Background: a leg brace pushes the thigh through a soft padded band. A stiff backing has to spread the force over the band's rear. Datum: the leg's axis, at the height of the support arm's screws.

- Band: outer radius 86 mm, reaching from 45 mm above the datum to 55 below; it is glued in.
- Support arm behind the leg: 22 mm wide, its face 95 mm from the axis, two M5 screws 28 mm apart across the leg.
- For short thighs the backing must also mount 36 mm higher on the same arm.
- The front and sides stay free, so that the band can open.
- Force: 265 N forward or back; 311 N when mounted 36 mm higher, nearer the hip.
- Sweat, skin and clothing nearby; no sharp edges.
- 120 a year.

The force is modest but must reach soft tissue over a wide area, so I use a thin curved shell with a thick boss only where the arm is screwed on. Both grow in one piece from nylon powder, without a mould.

The shell covers 110 degrees behind the leg, 3 mm thick at an inside radius of 86 mm. It is 90 mm tall, so the padded band stands 5 mm beyond it at top and bottom and meets the skin first. Its upper and lower edges are rounded to 1 mm; the upright ends are square as printed and need breaking by hand.

The boss is 50 × 58 mm and brings its flat face to 95 mm from the axis. The rim of that face is rounded to 1 mm; left square, it would miss the call for no sharp edges. Four holes take heat-set M5 inserts, since threads cut in nylon would wear when the cuff is moved. The second pair lies 36 mm lower; mounted by it, the cuff sits that much higher. The holes are 7.5 mm deep and leave over 2 mm toward the pad.

The part in CadQuery (millimetres):

```python
"""Thigh cuff shell. About the leg, z down along it; the boss faces +x."""

import cadquery as cq

CUFFS = {"thigh": dict(post=245, way=1, r=81, h=100, drop=5, centre=-93, screw=100, rows=(0, 36)),  # rows: the pairs of screws, down from the datum; the second raises the cuff on a short thigh
         "shank": dict(post=100, way=-1, r=66, h=80, drop=0, centre=-88, screw=85, rows=(0,))}
CUFF_PAD = 5
CUFF_WALL = 3
CUFF_BOSS = 6
CUFF_ARC = 110
CUFF_SCREWS = 14
CUFF_ARM_W = 22


def cuff_standoff(limb):
    """From the leg's axis to the support arm's face."""
    return CUFFS[limb]["r"] + CUFF_PAD + CUFF_WALL + CUFF_BOSS


limb = "thigh"

cuff = CUFFS[limb]
inner, face = cuff["r"] + CUFF_PAD, cuff_standoff(limb)

section = cq.Sketch().rect(CUFF_WALL, cuff["h"] - 10).vertices().fillet(1).reset()
shell = (
    cq.Workplane("XZ")
    .placeSketch(section.moved(cq.Location((inner + CUFF_WALL / 2, cuff["drop"], 0))))
    .revolve(CUFF_ARC, (0, 0, 0), (0, 1, 0))
    .rotate((0, 0, 0), (0, 0, 1), -CUFF_ARC / 2)
)

boss = (
    cq.Workplane("YZ", origin=(face, 0, cuff["rows"][-1] / 2))
    .rect(2 * CUFF_SCREWS + CUFF_ARM_W, cuff["rows"][-1] + CUFF_ARM_W)
    .extrude(-18)
    .edges("|X").fillet(10)
    .faces(">X").edges().fillet(1)  # rim of the boss's face, near skin and clothing
)

leg = cq.Workplane("XY").circle(inner).extrude(cuff["h"], both=True)

inserts = (
    cq.Workplane("YZ", origin=(face, 0, 0))
    .pushPoints([(y, z) for y in (-CUFF_SCREWS, CUFF_SCREWS) for z in cuff["rows"]])
    .circle(6 / 2)
    .extrude(-7.5)  # heat-set inserts M5
)

result = shell.union(boss).cut(leg).cut(inserts)
```
